Nine of these, 18,000 a year, stand between the two discs of a fan wheel turning at 1350 rpm and move clean indoor air from an eye of 114 mm radius out to the rim at 190 mm. The discs are 75 mm apart, 1.9 mm thick at the back and 1.21 mm at the front, and each has four slots a blade, 8.3 x 1.51 mm, spaced 33.3 mm along an arc of 190 mm radius whose centre is 87 mm from the wheel's axis; the innermost slot is 136 mm from that axis and leads the others as the wheel turns, clockwise seen from the front. The wheel must stay light and hold together without loose fasteners.

At 18,000 a year a stamping tool pays: it blanks the strip with its tabs and rolls it to the 190 mm arc of the slots. The blade runs from 127 to 188 mm radius, which gives angles of about 22 degrees at the inlet and 27 at the outlet.

Aluminium 5052-H32, 1.21 mm thick, makes a blade of 34 g. At 141 rad/s and a mean radius of 0.16 m it pulls outward with 108 N. Taken as a flat strip between the discs, it bends at 30 MPa, far below yield.

Four tabs on each long edge, 8 mm wide, pass through the discs. Their ends are staked into heads 0.8 mm high and 2.4 mm wide, which can't pull back through a 1.5 mm slot. That holds the wheel together without rivets or welds, and the alloy is soft enough to spread without cracking.

The model, in FreeCAD:

```python
"""Impeller blade. The origin is the centre of its arc, 87 mm from the wheel's axis, level with the back disc's inner face; z points to the front disc."""

from math import acos, degrees

import FreeCAD as App
import Part
from FreeCAD import Vector

BACK_T = 1.9
BLADE_T = 1.21
BLADE_H = 75
BLADE_IN, BLADE_OUT, BLADE_R, BLADE_CENTRE = 127, 188, 190, 87  # blade angles of 22 and 27 degrees
TAB_W = 8
TAB_HEAD = 0.8
TAB_SPREAD = 0.6
TABS_AT = (0.16, 0.4, 0.64, 0.88)
ORIGIN, AXIS = Vector(0, 0, 0), Vector(0, 0, 1)


def blade_angle(r):
    """Where the blade's arc reaches the radius r, as an angle about the arc's own centre."""
    return -degrees(acos((r * r - BLADE_R ** 2 - BLADE_CENTRE ** 2) / (2 * BLADE_R * BLADE_CENTRE)))


def curved_wall(thickness, bottom, top, start, end):
    """A wall along the blade's arc, between two heights and two angles."""
    r_in, r_out = BLADE_R - thickness / 2, BLADE_R + thickness / 2
    profile = Part.Face(Part.makePolygon([
        Vector(r_in, 0, bottom),
        Vector(r_out, 0, bottom),
        Vector(r_out, 0, top),
        Vector(r_in, 0, top),
        Vector(r_in, 0, bottom),
    ]))
    return profile.revolve(ORIGIN, AXIS, end - start).rotated(ORIGIN, AXIS, start)


BLADE_ARC = blade_angle(BLADE_OUT) - blade_angle(BLADE_IN)
tab_angles = [BLADE_ARC * share for share in TABS_AT]
STAKE = (BLADE_T + 2 * TAB_SPREAD, TAB_W + TAB_SPREAD)
TAB_SPARE = TAB_HEAD * STAKE[0] * STAKE[1] / (BLADE_T * TAB_W)
staked = True

spare, tab_arc = 0 if staked else TAB_SPARE, degrees(TAB_W / BLADE_R)
tab_bottom, tab_top = -BACK_T - spare, BLADE_H + BLADE_T + spare

# The wall at the full height of the tabs, cut back to the blade's edges between them
blade = curved_wall(BLADE_T, tab_bottom, tab_top, 0, BLADE_ARC)
gap_starts = [-1] + [angle + tab_arc / 2 for angle in tab_angles]
gap_ends = [angle - tab_arc / 2 for angle in tab_angles] + [BLADE_ARC + 1]
for start, end in zip(gap_starts, gap_ends):
    blade = blade.cut(curved_wall(3 * BLADE_T, tab_bottom - 1, 0, start, end))
    blade = blade.cut(curved_wall(3 * BLADE_T, BLADE_H, tab_top + 1, start, end))

if staked:
    heads = []
    for angle in tab_angles:
        for z in (-BACK_T - TAB_HEAD, BLADE_H + BLADE_T):
            head = Part.makeBox(*STAKE, TAB_HEAD, Vector(BLADE_R - STAKE[0] / 2, -STAKE[1] / 2, z))
            heads.append(head.rotated(ORIGIN, AXIS, angle))
    blade = blade.multiFuse(heads)

result = blade
Part.show(result)
```
